- Covers the open hub at the shoulder of a robot's upper arm and holds the end of a cable conduit on the shoulder axis.
- Datum: the axis, at the hub's face.
- Hub: flat ring from Ø194 to Ø219 mm, with six M4 threads evenly spaced on Ø204.
- Conduit swivel on the outside: flange Ø72, four M4 screws on Ø62, at 45° to the first hub screw.
- Before the swivel is fitted, finished cable plugs must pass through on the axis; they need Ø52.
- It moves with the arm, so it should weigh no more than 0.6 kg. The conduit puts only a light pull on it.
- Workshop air with oil mist; 300 needed yearly.

The cap only spans a hole and holds a light swivel, so a flat disc is enough, cut by laser. In 5052 aluminium it weighs about 0.45 kg; in steel of the same thickness it would be 1.3 kg, over the limit.

Its diameter is 217 mm, just inside the hub's ring, with six clearance holes on Ø204. The middle is open to Ø52 for the plugs, and the swivel's 72 mm flange covers the edge of this opening afterwards.

The swivel's four M4 threads are in the cap itself, so no nuts are needed inside the arm. The 4.76 mm thickness gives them nearly seven turns. They are drilled and tapped in a jig after cutting, and 3 mm of metal remains between each thread and the opening. The disc is tumbled and powder coated, with the four threads plugged to keep the powder out.

The model, in CadQuery:

```python
"""Shoulder cap."""

import cadquery as cq

FLOOR = cq.Plane.XY()  # the cap's own origin: on the axis, at the hub's face
PLATE = 4.76
CLEARANCE = {3: 3.4, 4: 4.5, 5: 5.5, 6: 6.6, 8: 9, 10: 11, 16: 18}
HOLDER_CIRCLE = 62
PLUG_WAY = 52
SHOULDER_R = 116
HUB_RIM = 11
HOLDER_SCREW = 4
SHOULDER_CAP_SCREW = 4

result = (
    cq.Workplane(FLOOR)
    .circle((2 * SHOULDER_R - 2 * HUB_RIM + 7) / 2)
    .circle(PLUG_WAY / 2)
    .polarArray((2 * SHOULDER_R - 2 * HUB_RIM - 6) / 2, 0, 360, 6)
    .circle(CLEARANCE[SHOULDER_CAP_SCREW] / 2)
    .polarArray(HOLDER_CIRCLE / 2, 45, 360, 4)
    .circle(HOLDER_SCREW / 2)
    .extrude(PLATE)
)
```
